Each charging contact of a robot hangs below the base plate, where a sprung pin of the dock meets it. Design what holds it there. Datum: the plate's underside and the front one of two M4 threads in it; y to the rear, in the contact's middle plane.

- M4 threads: y 0 and y 11, screwed from below
- Contact axis: 62 mm below the plate, pointing to the rear
- Insulating bush: neck 11 mm across and 2 mm long, its 20 mm flange seated on a face at y 25; an 18 mm washer on the other side
- Pin force: 10 N along the contact's axis
- A moving squeegee frame comes up to 82 mm below the plate
- Suction hose: its rubber lining starts 18 mm to one side of the middle plane
- Wet floor spray; 8,000 a year, two in each robot

The job is to carry 10 N on an arm of 62 mm, and to stay stiff enough that the contact keeps facing its pin. A single fold in sheet does this, so the bracket is laser-cut DC01, bent once and zinc-plated against the spray.

The sheet is 2 mm thick, which matches the bush's neck: the flange and the washer then clamp the steel between them. At 24 mm wide, it gives both of them a full seat. The 11.2 mm hole passes the 11 mm neck.

The highest stress is at the nearer screw hole: 10 × 61 / (19.5 × 2² / 6) = 47 MPa. The upright leg alone bends by about 0.2 mm.

The leg ends 74 mm below the plate, 8 mm above the squeegee frame, with its corners rounded to 8 mm.

CAD program (OpenSCAD, mm):

```openscad
// Contact bracket. The contact's middle plane is x = 0, the base plate's underside z = 0; the front M4 thread, the brief's datum, lies at y = 213.

$fn = 96;
eps = 0.01;

CLEAR_4 = 4.5;  // clearance hole
BASE_Z = 162;
CONTACT_Z = 100;
CONTACT_Y = 238;
CONTACT_SHANK = [8, 7];
CONTACT_FEET = [213, 224];

width = 24;
t = 2;  // sheet thickness and inside bend radius
back = 206;
bottom = CONTACT_Z - BASE_Z - 10 - t;

function polar(centre, radius, degrees) =
    centre + radius * [cos(degrees), sin(degrees)];

// A strip that starts at y = 0 with two rounded corners.
module tongue(length, corner) {
    hull() {
        for (side = [1, -1])
            translate([side * (width / 2 - corner), corner])
                circle(corner);
        translate([-width / 2, length - 1])
            square([width, 1]);
    }
}

// The bent sheet from the side, y across and z up.
module section() {
    centre = [CONTACT_Y - 2 * t, -2 * t];
    polygon(concat(
        [[back - eps, -t], [back - eps, 0]],
        [for (k = [0:24]) polar(centre, 2 * t, 90 - k * 90 / 24)],
        [[CONTACT_Y, bottom - eps], [CONTACT_Y - t, bottom - eps]],
        [for (k = [0:24]) polar(centre, t, k * 90 / 24)]
    ));
}

module sheet() {
    intersection() {
        rotate([90, 0, 90])
            linear_extrude(width + 2, center = true)
                section();

        // base plate's outline
        translate([0, back, bottom - 1])
            linear_extrude(2 - bottom)
                tongue(CONTACT_Y - back + 1, 3);

        // wall's outline
        translate([0, CONTACT_Y + 1, bottom])
            rotate([90, 0, 0])
                linear_extrude(CONTACT_Y - back + 2)
                    tongue(1 - bottom, 8);
    }
}

difference() {
    sheet();

    for (y = CONTACT_FEET)
        translate([0, y, -t - eps])
            cylinder(d = CLEAR_4, h = t + 2 * eps);

    translate([0, CONTACT_Y + eps, CONTACT_Z - BASE_Z])
        rotate([90, 0, 0])
            cylinder(d = CONTACT_SHANK[0] + 3.2, h = t + 2 * eps);
}
```
